- 150 a year, one for each robot arm.
- The arm's round base is hollow and open underneath. Eight cables lie there in a slack loop, which winds and unwinds as the arm swings 180° either way. This part carries the loop and keeps it off the concrete.
- Datum: the floor, and the base's vertical axis.
- Six bosses in the base end 12 mm above the floor. Each has an M6 thread, on a 766 mm circle, the first 30° from the front and then every 60°.
- The base's wall is 802 mm across at that height.
- The part is fitted from below, before the base is set down. Nothing may touch the floor.
- Load: up to 10 kg of cable, sliding slowly.
- Dust and oil mist.

A flat disc is enough: the cables need a smooth surface without edges in their way, and the bosses already hold it at the right height. I make it 792 mm across, which leaves 5 mm to the wall all round and nearly 10 mm of metal outside each screw hole. The six holes are 6.6 mm, for M6.

The sheet is 2 mm DC01. With its own 7.7 kg and 10 kg of cable, a plate held at its rim sags by about 3 mm in the middle, and its underside lies 10 mm above the floor. M6 cap heads, 6 mm high, still clear the floor by 4 mm.

The outline and holes are cut by laser in one go; 150 a year wouldn't repay a stamping tool of this size. There are no bends and no opening in the middle, so most dust from the floor stays below. Paint protects it from rust.

The part in OpenSCAD (millimetres):

```openscad
// Floor pan. z = 0 is its underside, which lies 10 mm above the floor; x points to the front.

$fn = 96;
eps = 0.01;

clear = 6.6;  // M6

// carries the harness's slack
d = 792;
thick = 2;
screw_circle = 766;
screw_count = 6;

// Places on a bolt circle; they straddle the first axis.
module bolt_circle(d, count) {
    for (k = [0 : count - 1])
        rotate([0, 0, 180 / count + 360 * k / count])
            translate([d / 2, 0, 0])
                children();
}

difference() {
    cylinder(d = d, h = thick, $fn = 720);
    bolt_circle(screw_circle, screw_count)
        translate([0, 0, -eps])
            cylinder(d = clear, h = thick + 2 * eps);
}
```
